This plate presses a damp cloth on the floor behind a robot vacuum. Datum: robot centre on the floor, +y rearward.

The robot's underside is at z = 10. It offers two slots, 4.4 x 10.6 mm, centred at (±70, 92), with a ledge on top at z = 18; two blind seats at (±56, 92) ending at z = 20.5, for springs of 6.5 mm outside and 5.7 mm inside, 15 mm long when fitted, 0.4 N each; and an 8 mm hole at (0, 120).

The plate must float 1 mm down and 4 mm up, so that it takes little load off the wheels at a 5 mm rug edge; the cloth's pile gives the last millimetre. Its underside runs at z = 3.5. Stay behind y = 65.5, where gearboxes swing down, and within a radius of 135 mm.

Owners pull it off by hand to wash the cloth; the springs must come along, and it must not go on the wrong way round. Two hook tapes, 60 x 20 x 1 mm, hold the cloth. 50,000 a year.

Snap hooks, pegs and a flat plate in one piece point to moulded ABS, which does not mind a damp cloth. The plate is 2 mm thick and follows a 130 mm radius behind y = 66.

Each hook is a 10 mm wide blade with a barb of 1.3 mm. Going through its slot it bends by about 1.2 mm. Over 13.3 mm of length and 1.45 mm of thickness that strains the root by 1.5 %, fit for repeated use. The barb's lower face is a 45 degree ramp, so a pull by hand releases it. Windows under the barbs let the mould form them without slides.

A low rim on top meets the robot's underside after 4 mm and is the upper stop. Cross-shaped pegs, 6.1 mm at the foot, grip the springs' 5.7 mm end coils, then taper clear of the working coils. A third peg at (0, 120) fits one way only. The front edge is bevelled to ride up on rugs, and shallow pockets locate the tapes.

The model, in CadQuery:

```python
"""Mop plate."""

import cadquery as cq

DRAFT = 1
SKIN_DRAFT = 0.6  # the key peg's sides lean in by this
FLOOR_Z = 10  # ground clearance
MOP_R = 130
MOP_Y = 66
CLOTH_T = 4
MOP_T = 2
CLOTH_SQUEEZE, TAPE_POCKET = 0.5, 0.6  # the plate presses the pile on the floor
MOP_SAG, MOP_FLOAT = 1, 4  # the plate floats on its hooks, so that the wheels keep their load at a step
MOP_HOOK, MOP_HOOK_Z, MOP_HOOK_W, MOP_HOOK_LEAN, MOP_BARB = (72, 92), 18, 10, 0.7, 1.3
MOP_SPRING = (56, 92)
MOP_PEG_D, MOP_PEG_TIP_D, MOP_PEG_GRIP, MOP_PEG_H = 6.1, 4.7, 0.8, 3  # a spring's end coil opens over its peg, and stays on when the plate is taken off
MOP_KEY, MOP_KEY_Z = (0, 120), 17  # a peg off the hooks' line: the plate goes on one way only
TAPE_AT, TAPE = (38, 83), (60, 20)
SIDES = (1, -1)
MOP_Z = CLOTH_T - CLOTH_SQUEEZE
MOP_TOP = MOP_Z + MOP_T


def both(spots):
    """The spots, and their mirror images on the other side."""
    return [(side * x, y) for side in SIDES for x, y in spots]


def segment(r, y, corner, z0, z1):
    """The part of a disc that lies behind the line at y, from z0 to z1."""
    ahead = cq.Workplane("XY", origin=(0, y - r, z0)).rect(3 * r, 2 * r).extrude(z1 - z0)
    return (
        cq.Workplane("XY", origin=(0, 0, z0))
        .circle(r)
        .extrude(z1 - z0)
        .cut(ahead)
        .edges("|Z")
        .fillet(corner)
    )


def cross(l, t=1.4):
    return cq.Sketch().rect(l, t).rect(t, l).clean()


def mop_windows():
    """Under each barb the plate is open, so that the mould reaches it."""
    x, y = MOP_HOOK
    x0, x1 = x - MOP_HOOK_LEAN, x + 3
    return (
        cq.Workplane("XY", origin=(0, 0, MOP_Z))
        .pushPoints(both([((x0 + x1) / 2, y)]))
        .rect(x1 - x0, MOP_HOOK_W + 2)
        .extrude(MOP_T)
    )


def mop_barb():
    """Of a hook, in x and z: its root, and the ramp on which the plate hangs when the robot is lifted."""
    x, z = MOP_HOOK[0], MOP_HOOK_Z + MOP_SAG - 0.2
    return [(x - MOP_HOOK_LEAN, MOP_TOP), (x, z), (x + MOP_BARB, z + MOP_BARB)]


def mop_peg():
    """A cross that grips a spring's end coil at its foot, and tapers clear of the working coils."""
    return (
        cq.Workplane("XZ")
        .polyline([
            (0, 0),
            (MOP_PEG_D / 2, 0),
            (MOP_PEG_D / 2, MOP_PEG_GRIP),
            (MOP_PEG_TIP_D / 2, MOP_PEG_H),
            (0, MOP_PEG_H),
        ])
        .close()
        .revolve(360, (0, 0, 0), (0, 1, 0))
        .intersect(cq.Workplane("XY").placeSketch(cross(2 * MOP_PEG_D, 1.2)).extrude(MOP_PEG_H))
    )


def mop_hooks():
    (x, y), (root, neck, tip) = MOP_HOOK, mop_barb()
    end = tip[1] + 3.5
    sides = (
        cq.Workplane("XY", origin=(0, y, MOP_TOP))
        .rect(3 * x, MOP_HOOK_W)
        .extrude(end - MOP_TOP, taper=DRAFT)
    )
    return (
        cq.Workplane("XZ", origin=(0, y, 0))
        .polyline([root, neck, tip, (tip[0], tip[1] + 0.5), (x - 0.5, end), (x - 1.2, end), (root[0] - 1.45, MOP_TOP)])
        .close()
        .extrude(MOP_HOOK_W, both=True)
        .intersect(sides)
        .mirror("YZ", union=True)
    )


def make_mop_plate():
    top = MOP_TOP
    plate = segment(MOP_R, MOP_Y, 8, MOP_Z, top)

    # it rides up a step on this bevel
    bevel = (
        cq.Workplane("YZ")
        .polyline([(MOP_Y, MOP_Z), (MOP_Y + 5, MOP_Z), (MOP_Y, top - 0.8)])
        .close()
        .extrude(200, both=True)
    )
    plate = plate.cut(bevel)

    # the rim is its upper stop
    rim_z = FLOOR_Z - MOP_FLOAT
    rim = segment(MOP_R - 1, MOP_Y + 1, 7, top, rim_z).cut(segment(MOP_R - 3, MOP_Y + 3, 5, top, rim_z))
    plate = plate.union(rim).union(mop_hooks())

    for spot in both([MOP_SPRING]):
        plate = plate.union(mop_peg().translate((*spot, top)))

    key = (
        cq.Workplane("XY", origin=(*MOP_KEY, top))
        .placeSketch(cross(5))
        .extrude(MOP_KEY_Z - top, taper=SKIN_DRAFT)
    )
    tape = (
        cq.Workplane("XY", origin=(0, 0, MOP_Z))
        .pushPoints(both([TAPE_AT]))
        .rect(TAPE[0] + 1, TAPE[1] + 1)
        .extrude(TAPE_POCKET)
        .edges("|Z")
        .fillet(2.5)
    )
    return plate.union(key).cut(mop_windows()).cut(tape)


result = make_mop_plate()
```
